Sixty flameproof boxes a year hold the mains inverter of a mine robot's charger, and each needs a lid that contains an explosion of 6 bar and leaves a joint gap under 0.2 mm. Measured from the centre of the box's joint face, the flange is 500 × 420 mm outside and 388 × 288 mm inside, with a seal groove that reaches out to 408 × 308 mm; it has M10 threads at x = ±230 and ±76.7 for y = ±190, and at (±230, 0), and two 10 mm pins at (±230, 95) that stand 30.5 mm proud. The screw heads must be shrouded, and two bow handles will be welded on at x = ±150, because the lid is lifted by hand at roof height.

Pressure sets the thickness. Taken as a plate supported along its screw lines, 460 × 380 mm, 14.5 mm of S355 sees 0.38 × 0.6 × 380²/14.5² = 157 MPa. Up to the seal, 6 bar pushes with 0.6 × 408 × 308 = 75 kN, or 7.5 kN on each of ten M10 screws.

The blank is laser cut to the flange's outline and drilled, and the handles are welded on. Only then is its joint face ground, because the welds pull the plate out of flat. That face stays bare, while the rest is powder coated. Outside the groove the flame path is at least 46 mm wide, and 20.5 mm to the nearest screw hole.

Countersinks take the heads flush, so they can't be gripped from the side. The pin holes are 10.8 mm: the pins guide 24 kg of steel down without scraping the flame path, and hold the lid while its screws are out. Both lie on one side of the middle, so the lid fits only one way round.

The part in FreeCAD (millimetres):

```python
"""Supply lid."""

import FreeCAD as App
import Part
from FreeCAD import Vector

CLEAR = {10: 11}
LENGTH, WIDTH = 400, 300
RIM_X, RIM_Y = 50, 60
LID = 14.5
CORNER = 8
SCREWS_X, SCREWS_Y = 4, 3
INSET = 20
LID_PIN = (10, 50)
LID_PINS = [(-230, 95), (230, 95)]


def holes(places, d, depth):
    return [Part.makeCylinder(d / 2, depth, Vector(x, y, LID - depth)) for x, y in places]


def countersunk(places, d):
    """For ISO 10642 heads."""
    depth = 1.12 * d - CLEAR[d] / 2
    return [Part.makeCone(CLEAR[d] / 2, 1.12 * d, depth, Vector(x, y, LID - depth)) for x, y in places]


def slab(x, y, t, r):
    """A rectangle with round corners, from z = 0 upward."""
    box = Part.makeBox(x, y, t, Vector(-x / 2, -y / 2, 0))
    upright = [e for e in box.Edges if e.BoundBox.ZLength > t / 2]
    return box.makeFillet(r, upright)


def lid_screws():
    """Evenly spaced along each side."""
    x, y = LENGTH / 2 + RIM_X - INSET, WIDTH / 2 + RIM_Y - INSET
    return [(x * (2 * i / (SCREWS_X - 1) - 1), y * (2 * j / (SCREWS_Y - 1) - 1))
            for i in range(SCREWS_X) for j in range(SCREWS_Y) if i in (0, SCREWS_X - 1) or j in (0, SCREWS_Y - 1)]


def case_lid(screw):
    """The joint face lies at z = 0."""
    lid = slab(LENGTH + 2 * RIM_X, WIDTH + 2 * RIM_Y, LID, CORNER)
    return lid.cut(holes(lid_screws(), CLEAR[screw], LID))


def make_supply_lid():
    """Two pins guide it clear of the flame path, and keep it on the box when its screws are out."""
    lid = case_lid(10)
    lid = lid.cut(countersunk(lid_screws(), 10))  # shrouds the screw heads
    lid = lid.cut(holes(LID_PINS, LID_PIN[0] + 0.8, LID))
    return lid.removeSplitter()


result = make_supply_lid()
Part.show(result)
```
